A robot's camera looks out through a pane of glass, 57.8 x 55.8 x 3 mm with 5 mm corners, and this frame guards the pane and carries a hinged sun visor. The pane is glued with a sealing adhesive to the head's front wall, which is 78 mm wide and 82 mm high, centred across it and starting 14.1 mm above its lower edge; the wall has M2.5 threads 33.5 mm to each side of the middle, 16 and 66 mm up. The visor's arms swing outside the head's flanks on two shoulder screws, whose 7 mm long M3 threads enter from the sides, 77 mm up and 3 mm ahead of the wall. Expect rain and bumps, and 250 heads a year.

The visor's screws set the thickness. Their M3 threads enter the frame's edge 3 mm ahead of the wall, and a 6 mm plate puts them in its middle, with 1.5 mm of metal on either side. The plate then also stands 3 mm proud of the glass, so a bump meets aluminium first.

The outline is flat, so it is cut by laser from 6061-T6, and the holes are drilled in a jig. The window is 58 x 56 mm, 0.1 mm larger than the pane all round. A laser strays by 0.1 to 0.2 mm in 6 mm plate, which could use up that gap, so it cuts the window 0.5 mm small all round, and an end mill takes it to size, within +0.1 and -0 mm.

That leaves bars 10 mm wide at the sides, enough for four countersunk M2.5 whose heads lie flush. The visor's threads sit above the window, where the full width of the top bar lies behind them. The frame begins 2 mm above the wall's lower edge.

The model, in CadQuery:

```python
"""Head bezel. The wall's face lies on y = 29, and +y points away from the head; x = 0 is the wall's middle, and z = 0 its lower edge."""

import cadquery as cq

HEAD_X = 39
HEAD_Y = (-75, 29)
HEAD_H = 82
BEZEL_T = 6
VISOR_AT = (32, 77)
THREADS = {2: (0.4, 2.4, 3.8, 3.5, 1.5), 2.5: (0.45, 2.9, 4.5, 4.7, 2), 3: (0.5, 3.4, 5.5, 5.7, 2.5), 4: (0.7, 4.5, 7, 7.6, 3), 5: (0.8, 5.5, 8.5, 9.5, 4),
           6: (1, 6.6, 10, 10.5, 5), 8: (1.25, 9, 13, 14, 6), 2.9: (1.3, 3.4, 5.5, 5.5, 2.5)}


def grid(us, vs):
    return [(u, v) for u in us for v in vs]


def panel(u0, u1, v0, v1, radius):
    return (
        cq.Workplane("XY")
        .box(u1 - u0, BEZEL_T, v1 - v0)
        .edges("|Y")
        .fillet(radius)
        .translate(((u0 + u1) / 2, HEAD_Y[1] + BEZEL_T / 2, (v0 + v1) / 2))
    )


def tapped(d, length):
    """A tapped hole in the right side, blind with room under the tip."""
    pitch = THREADS[d][0]
    end = -length - 1.6 * pitch
    return (
        cq.Workplane("XY", origin=(HEAD_X, *VISOR_AT))
        .polyline([
            (0, 0),
            (0, d / 2),
            (end, d / 2),
            (end, (d - pitch) / 2),
            (end - 1.7 * pitch, (d - pitch) / 2),
            (end - 1.7 * pitch - 0.3 * (d - pitch), 0),
        ])
        .close()
        .revolve(360, (0, 0, 0), (1, 0, 0))
    )


BEZEL_SCREW = 2.5
VISOR_SCREW = tapped(3, 7)  # the threads of two shoulder screws

head_window = panel(-29, 29, 14, HEAD_H - 12, 5)

bezel = panel(-HEAD_X, HEAD_X, 2, HEAD_H, 2).cut(head_window)

# Clearance holes, countersunk for such heads
bezel = (
    bezel.copyWorkplane(cq.Workplane("ZX", origin=(0, HEAD_Y[1] + BEZEL_T, 0)))
    .pushPoints(grid((16, 66), (-33.5, 33.5)))
    .cskHole(THREADS[BEZEL_SCREW][1], 2.24 * BEZEL_SCREW, 90)
)

bezel = bezel.cut(VISOR_SCREW).cut(VISOR_SCREW.mirror("YZ"))

result = bezel
```
